A prosthetic pylon is sprung by three polyurethane rods standing end on end inside an aluminium tube. A stack that slender would bow and rub, so a spacer is wanted at each of the two joints between rods. That makes 2,000 a year.

The rods are 16 mm across with flat ends, and swell to as much as 18.4 mm at mid-length. The tube's bore is 19.5 mm, hard anodised. At full stroke the stack carries 1.84 kN, and the upper spacer slides nearly 7 mm along the bore, at every hard step. Each may take up to 5 mm of the stack's height. It must centre both rods, run without lubrication, and go in loose from the tube's end, either way up.

Sliding dry on an anodised bore suggests acetal, and the load allows it: 1,840 N on a 16 mm rod end is 9 MPa.

The disc is 19.2 mm across, so it has 0.3 mm of play in the bore and is still wider than the rods at their fattest. The disc touches the tube and the rods do not. It is 4 mm thick, and its rim is chamfered by 0.5 mm so that it does not catch as it goes in.

Each face has a recess 16.5 mm across and 0.6 mm deep, which centres the rod's end. That leaves 2.8 mm of solid acetal between the two rods, loaded only in compression. Both faces are the same, so it cannot be fitted wrongly. A plain round shape in this number is quick to turn from rod and needs no mould.

The part in FreeCAD (millimetres):

```python
"""Guide disc."""

import FreeCAD as App
import Part
from FreeCAD import Vector

ROD_BORE = 19.5
ROD_SEAT_D, ROD_SEAT = 16.5, 0.6  # a recess centres each end
GUIDE_H, GUIDE_PLAY = 4, 0.3
EDGE = 0.5


def make_guide_disc():
    r, seat, top = (ROD_BORE - GUIDE_PLAY) / 2, ROD_SEAT_D / 2, GUIDE_H - ROD_SEAT
    disc = Part.makeCylinder(r, GUIDE_H)
    rims = [e for e in disc.Edges if isinstance(e.Curve, Part.Circle)]
    disc = disc.makeChamfer(EDGE, rims)
    for z in (0, top):
        disc = disc.cut(Part.makeCylinder(seat, ROD_SEAT, Vector(0, 0, z)))
    return disc


result = make_guide_disc()
Part.show(result)
```
